The domed top of a robot's base ends in a thin panel behind the column. The panel has no fixings of its own, and no screw may show in it. This part lies under it and holds it to the deck.

Datum: the deck's top on the robot's middle plane, level with the front faces of two pads on a low wall that stands on the deck. Distances go forward from those faces. Between the pads the wall lies further back, by 6 mm in the middle.
- Wall: its pads are 16 mm wide and 20 mm high. 4.2 × 16 tapping screws come through them from behind, 60 mm left and right of the middle and 10.5 mm up. They reach 10.5 mm past the pads' faces.
- Panel: 3 mm plastic. About 42 mm forward of the pads' faces its underside is some 110 mm above the deck in the middle, and it falls away to the sides and rear.
- Cables may need to pass between deck and panel in the middle.
- A hand may press on the panel with 100 N.
- One per robot, 100 a year.

An arch suits this: it touches the panel along its top, stands on the deck at both sides and leaves the middle open. Its upper face is the panel's own underside less 0.1 mm for glue, a double curve that sintered PA12 gives without a tool.

The arch is 134 mm wide and 22 mm deep, and its top is about 4 mm thick. Between legs 106 mm apart, 100 N in the middle makes 100 × 106 / 8 = 1.3 N·m. That is 24 MPa even without the panel's help, about half of what the nylon bears.

The legs are 14 mm wide. At the bottom each runs back as a foot 18 mm high until it meets the wall, 31 mm behind the arch. The screws bite there in 3.3 mm pilot holes 11.5 mm deep. So the panel can be glued where it is high and still be screwed from outside, low down at the back.

The model, in build123d:

```python
"""Rear rib. The origin is on the floor, midway between the robot's axles; y points to the rear and z up. The brief's datum is at y = 238, z = 243."""

import functools
import math
from collections import namedtuple
from build123d import *

DECK_Z = (239, 243)
SHELL_WALL = 3
GLUE = 0.1
DOME_ROWS = [(253, 157, 62, -228, 260), (274, 151, 62, -216, 256), (296, 137, 70, -160, 251), (328, 105, 80, -38, 238), (353, 56, 40, 72, 208), (359, 26, 0, 115, 182)]
NOSE, TAIL, NOSE_FULL, TAIL_FULL = 0.325, 0.16, 3.3, 3  # the round ends' shares of the length, and how full they are
Y = Vector(0, 1, 0)
Z = Vector(0, 0, 1)
CUT, KEEP = Mode.SUBTRACT, Mode.INTERSECT
HUNG = (Align.CENTER, Align.CENTER, Align.MAX)
PITCH = {2.5: 0.45, 3: 0.5, 4: 0.7, 5: 0.8, 6: 1, 8: 1.25, 20: 2.5}
TAPPING = "TAPPING"


def both(half):
    return -half, half


def grid(xs, ys, zs):
    listed = lambda v: v if isinstance(v, (tuple, list)) else [v]
    return [(x, y, z) for x in listed(xs) for y in listed(ys) for z in listed(zs)]


def facing(way, points):
    """Places whose z points along the way."""
    return [Location(Plane(origin=p, z_dir=way)) for p in points]


class Screws(namedtuple("Screws", "standard d length grip places")):
    """A set of like screws. Each place is the middle of the face under the head; the thread begins one grip below it."""

    def at(self, *frames):
        return self._replace(places=[frame * place for frame in frames for place in self.places])


RIB_Y, RIB_X, RIB_BACK = (-43, 196), (70, 60), 238
RIB_FIX = [Screws(TAPPING, 4.2, 16, 4, facing(-Z, grid(both(RIB_X[0]), RIB_Y[0], DECK_Z[0]))),
           Screws(TAPPING, 4.2, 16, 5.5, facing(Y, grid(both(RIB_X[1]), RIB_BACK + 5.5, 253.5)))]  # the second set is this rib's, driven from behind through the wall


def block(x, y, z, mode=Mode.ADD):
    with Locations(tuple((a + b) / 2 for a, b in (x, y, z))):
        Box(*(abs(b - a) for a, b in (x, y, z)), mode=mode)


def holes(places, d, top, bottom, mode=CUT):
    with Locations(*[place * Pos(0, 0, top) for place in places]):
        Cylinder(d / 2, top - bottom, align=HUNG, mode=mode)


def thread(screws, through=None, core=True):
    """Tapped holes, blind or through that thickness; pilot holes for screws that cut their own thread."""
    top, tip = 0.5 - screws.grip, -screws.length
    if screws.standard == TAPPING:
        holes(screws.places, round(0.78 * screws.d, 1), top, tip - 1)
    elif through:
        holes(screws.places, screws.d, top, -screws.grip - through)
    else:
        pitch = PITCH[screws.d]
        holes(screws.places, screws.d, top, tip - 1.6 * pitch)
        if core:
            holes(screws.places, screws.d - pitch, top, tip - 3.6 * pitch)


def rounded_end(half, reach, full, count=16):
    """Points of half a superellipse, from +half round to -half."""
    turns = [math.pi * k / count for k in range(count + 1)]
    sizes = [(abs(math.cos(t)) ** full + abs(math.sin(t)) ** full) ** (-1 / full) for t in turns]
    return [(half * r * math.cos(t), reach * r * math.sin(t)) for t, r in zip(turns, sizes)]


def plan(z, half, spread, front, rear):
    """The base's outline at one height: a round nose and a squarer tail, with straight sides between them."""
    nose, tail = NOSE * (rear - front), TAIL * (rear - front)
    ends = [[(-u, front + nose - v) for u, v in rounded_end(half, nose, NOSE_FULL)], [(u, rear - tail + v) for u, v in rounded_end(half, tail, TAIL_FULL)]]
    return [Vector(x * (1 + spread / 1000 * y / half), y, z) for end in ends for x, y in end]


def skin(rings, wall, axis):
    """A smooth solid through rings of points; with a wall, the room that lies that far inside it."""
    count, last, moved = len(rings[0]), len(rings) - 1, []
    for j, ring in enumerate(rings):
        normals = []
        for i, point in enumerate(ring):
            steps = [(b - a).normalized() for a, b in ((ring[i - 1], point), (point, ring[(i + 1) % count]))]
            rises = [rings[k + 1][i] - rings[k][i] for k in (j - 1, j) if 0 <= k < last]
            normals.append((steps[0] + steps[1]).cross(sum((r / r.length**2 for r in rises), Vector())).normalized())
        way = math.copysign(wall, normals[0].dot(ring[0] - sum(ring, Vector()) / count))
        level = sum(n.dot(axis) for n in normals) / count
        if j in (0, last):
            normals = [n + axis * ((math.copysign(1, level) if abs(level) > 0.7 else level) - n.dot(axis)) for n in normals]
        moved.append([point - n * way for point, n in zip(ring, normals)])
    wires = []
    for ring in moved:
        if axis == Y:
            wires.append(Wire([Edge.make_spline(ring, periodic=True, parameters=list(range(count + 1)))]))
            continue
        nose, tail = ring[: count // 2], ring[count // 2 :]
        out, back = (tail[0] - nose[-1]).normalized(), (nose[0] - tail[-1]).normalized()
        ends = [Edge.make_spline(e, [a * (e[1] - e[0]).length, b * (e[1] - e[0]).length], parameters=list(range(len(e))), scale=False) for e, a, b in ((nose, back, out), (tail, out, back))]
        wires.append(Wire([ends[0], Edge.make_line(nose[-1], tail[0]), ends[1], Edge.make_line(tail[-1], nose[0])]))
    return Solid.make_loft(wires)


@functools.cache
def dome(wall=0):
    return skin([plan(*row) for row in DOME_ROWS], wall, Z)


k = 1

y, inner, outer, foot = RIB_Y[k], RIB_X[k] - 7, RIB_X[k] + 7, DECK_Z[1] + 18
with BuildPart() as rib:
    block(both(outer), (y - 11, y + 11), (DECK_Z[1], 380))
    add(Pos(0, 0, -GLUE) * dome(SHELL_WALL), mode=KEEP)
    block(both(outer), (y - 11, RIB_BACK if k else y + 11), (DECK_Z[1], foot))
    with BuildPart(mode=CUT):
        block(both(inner), (y - 12, y + 12), (foot, 380))
        add(Pos(0, 0, -4) * dome(SHELL_WALL), mode=KEEP)
        block(both(inner), (y - 12, RIB_BACK + 1), (DECK_Z[1] - 1, foot + 1))
    thread(RIB_FIX[k])

result = rib.part
```
